The rear cap shuts a tubular motor cover and anchors two cables, so that a pull never reaches the motor's plugs. Coordinates: x from the centreline, z from the machine bed.

The cover's end is 132 wide and runs from z 1 to 68, with its upper corners chamfered by 2.5 mm. Its wall is 2.5 mm thick, but 5 mm at the sides up to z 17. The cover is anodised, and its end is cut after that, so it is bare metal. Four rods inside it, with M4 threads in their ends, stand at x ±52, z 8 and 61; through them the cap clamps the cover with about 1.5 kN each.

The cables leave the motor at x 41: encoder at z 23.5, power at z 35.5. Their glands are M12 x 1.5 and M16 x 1.5, with 6 mm of thread and hexagons 14 and 18 across flats. The power cable can bend a little. The motor fills x ±30, or ±28 over its last 17 mm, and ends 4 mm before the cap.

The cap must earth the metal glands. Indoor use, 3,000 pieces a year.

Six millimetres of gland thread sets the thickness: a 6 mm plate gives full engagement and nothing projects inside. A flat 5052 blank, cut by laser and tapped, needs no die.

The outline follows the cover, 132 x 67 mm, with a 4 x 15 mm notch at each lower corner. There the cover's wall is 5 mm thick, so the cap still overlaps it by 1 mm. Four 4.5 mm holes pass the M4 screws into the rods.

The encoder's gland sits straight behind its plug at z 23.5. Behind its own plug the power gland would be only 12 mm away, while the two hexagons need 18.5 mm between centres. I move it up to z 47 and 1 mm outward, which leaves 5 mm between the corners for a spanner. Both threads lie outside the motor's width, so the cables run past it.

The plate is anodised for looks. Its inner face, the screw seats and the threads are masked, and so earth the glands to the cover.

The part in OpenSCAD (millimetres):

```openscad
// Rear cap.

$fn = 96;

REAR_CAP_T = 6;
AXIS_Z = 34.5;  // the motor's axis
CLEAR_M4 = 4.5;
CABLE_X = 41;
CABLE_Z = AXIS_Z - 11;  // encoder
COVER_X = 66;
COVER_Z0 = 1;
COVER_Z1 = 68;
COVER_TOP = [[COVER_X, COVER_Z1 - 2.5, 2], [COVER_X - 2.5, COVER_Z1, 2]];
TIE_X = 52;  // tie rods, from the axis
TIE_Z = 26.5;
TIE_ZS = [AXIS_Z - TIE_Z, AXIS_Z + TIE_Z];
NOTCH_X = 62;
NOTCH_Z = 16;
REAR_CAP_SECTION = concat(
    [[NOTCH_X, COVER_Z0, 1], [NOTCH_X, NOTCH_Z, 1], [COVER_X, NOTCH_Z, 1]],
    COVER_TOP
);
GLANDS = [[42, 47], [CABLE_X, CABLE_Z]];  // power, encoder
GLAND_D = [16, 12];  // M16 x 1.5 and M12 x 1.5

function unit(v) = v / norm(v);
function xy(c) = [c[0], c[1]];

// The arc that rounds corner p, between its neighbours a and b.
function rounded(a, p, b, r) =
    let (
        u = unit(a - p),
        v = unit(b - p),
        half = acos(u * v) / 2,
        centre = p + unit(u + v) * r / sin(half),
        start = p + u * r / tan(half) - centre,
        a0 = atan2(start[1], start[0]),
        turn = sign(cross(-u, v)) * (180 - 2 * half),
        steps = ceil($fn * abs(turn) / 360)
    )
    [for (i = [0 : steps])
        centre + r * [cos(a0 + turn * i / steps), sin(a0 + turn * i / steps)]];

// A face through the corners [x, z, radius].
module outline(corners) {
    n = len(corners);
    polygon([
        for (i = [0 : n - 1])
            each rounded(xy(corners[(i + n - 1) % n]), xy(corners[i]),
                         xy(corners[(i + 1) % n]), corners[i][2])
    ]);
}

module symmetric(half) {
    outline(concat(
        half,
        [for (i = [len(half) - 1 : -1 : 0]) [-half[i][0], half[i][1], half[i][2]]]
    ));
}

module cap() {
    translate([0, REAR_CAP_T, 0])
        rotate([90, 0, 0])
            linear_extrude(REAR_CAP_T)
                difference() {
                    symmetric(REAR_CAP_SECTION);
                    for (x = [TIE_X, -TIE_X], z = TIE_ZS)
                        translate([x, z])
                            circle(d = CLEAR_M4);
                    for (i = [0 : len(GLANDS) - 1])
                        translate(GLANDS[i])
                            circle(d = GLAND_D[i]);
                }
}

cap();
```
